Water must not enter under the rear cover of a spraying drone, which is taken off for service and put back. This seal is glued on the floor plate's edge, one for each side. Datum: x from the centreline; y outward along the floor.
- The floor's edge is straight at x = 175 up to y = 27, turns through a 55 mm radius, and runs back toward the centreline at y = 82.
- The floor bends upward by 8° at y = −2.
- The cover's rim is 2.5 thick, and flush with the floor's edge at the side. At the back it lies from y = 81.6 to 84.2, as the cover stands upright on a sloping floor.
- The rim stands 8.5 above the floor beyond the bend. Before the bend it keeps its slope, and the gap narrows to 6.1 where the rim starts, at y = −20.
- The side beam and its corner block end at y = −24. The cover's front edge rises beside them, with a gap of 4 at the rim and 1 at the top.
- The strip ends at an arm seat, whose side is at x = 43. The cover's opening clears the seat by 1.5 to 5.5.
- Exposure: crop chemicals and hose water.
- 300 left and 300 right a year.

Closed-cell foam doesn't soak up water, and it yields enough to make up for a moulded rim's unevenness. I make the strip 12 mm thick, so the rim presses it to 8.5, by 29%. Before the bend the gap narrows, to 6.1 where the rim starts, and presses it by 49%. Soft foam takes that, but keeps more of a set.

It is 9 mm wide. At the side the 2.5 mm rim lands along its outer edge and leaves 6.5 mm of foam inside, so a cover that sits slightly inward still seals. At the back the rim begins at y = 81.6. Foam that ends with the brief's floor, at 82.3, overlaps it by only 0.7 mm, and a cover that sits 1 mm outward misses the foam. So the strip's corner and back edge lie 2 mm further out, at y = 84.3: the whole rim lands on foam, and a cover 1 mm outward still overlaps it by 1.7 mm. The foam needs floor under it, so I ask the floor's designer to move the floor's corner and back edge out by the same 2 mm. The strip runs from y = −24, against the side beam's end, round the corner to 0.2 mm from the arm seat. A start at y = −18, just inside the rim's, leaves 6 mm open at the beam, where water gets in. Above the strip the cover's gaps at the corner block and round the arm seat are open too, and the strip doesn't reach them. I ask the designers of block and seat for foam pieces of their own, glued on there and cut half as wide again as the gap: from 6 mm at the rim to 1.5 at the top beside the block, and 2.3 to 8.3 round the seat. Without them water gets in there. The seat's raised top starts only at y = 92, and the cover's wall stands at 88 to 93 there, hardly over it. So the seat's upper piece must be glued to the front of that step and reach 5 mm ahead of it, over the deck.

The piece is die-cut flat from sheet. Foam this soft follows the 8° bend by itself. With square edges and no top or bottom, the same piece turned over serves the other side, so one die makes all 600.

The model of this strip, in OpenSCAD:

```openscad
// Tail seal.

$fn = 96;

BEND_K = 0.38;

BEAM_H = 65;
PLATE = 2.5;
NOSE_Y = 303;  // nose and tail arms rise from here, with the plates' ends
NOSE_RISE = 8;
SEAT_W = 86;
CANOPY_HALF = 175;
SEAL_T = 12;
SEAL_W = 9;
TAIL_END = 390;
TAIL_OUT = 2;  // corner and back edge lie further out, as the upright cover's rim meets the slope there
TAIL_R = 55;
SEAL_BACK = 24;  // the strip runs back to the side beam's end

// A half outline and its mirror image across x = 0.
function both(points) = concat(
    points,
    [for (i = [len(points) - 1 : -1 : 0]) [-points[i][0], points[i][1]]]
);

// Where a bend across a flat ends: the sheet's thickness is its radius too.
function fold_end(start, angle, t) = start + angle * PI / 180 * t * (1 + BEND_K);

KINK = BEAM_H / 2 * tan(NOSE_RISE / 2);
FLOOR_FOLD_START = NOSE_Y + KINK - PLATE * tan(NOSE_RISE / 2);
FLOOR_FOLD_END = fold_end(FLOOR_FOLD_START, NOSE_RISE, PLATE);

// Where a place s along the nose lies in the floor's flat.
function on_slope(s) = FLOOR_FOLD_END + s - (PLATE * tan(NOSE_RISE / 2) - KINK);

TAIL_PLAN = [
    for (a = [0 : 15 : 90])
        [CANOPY_HALF - TAIL_R + TAIL_R * cos(a), TAIL_END + TAIL_OUT - TAIL_R + TAIL_R * sin(a)]
];

// A strip along half of a floor's sloping edge, as it lies on the slope.
module seal_flat(plan) {
    edge = [for (p = both(concat([[CANOPY_HALF, 200]], plan))) [p[0], p[1] - on_slope(0)]];

    intersection() {
        difference() {
            polygon(edge);
            offset(delta = -SEAL_W) polygon(edge);
        }
        translate([SEAT_W / 2 + 0.2, -SEAL_BACK]) square(200);
    }
}

linear_extrude(height = SEAL_T) seal_flat(TAIL_PLAN);
```
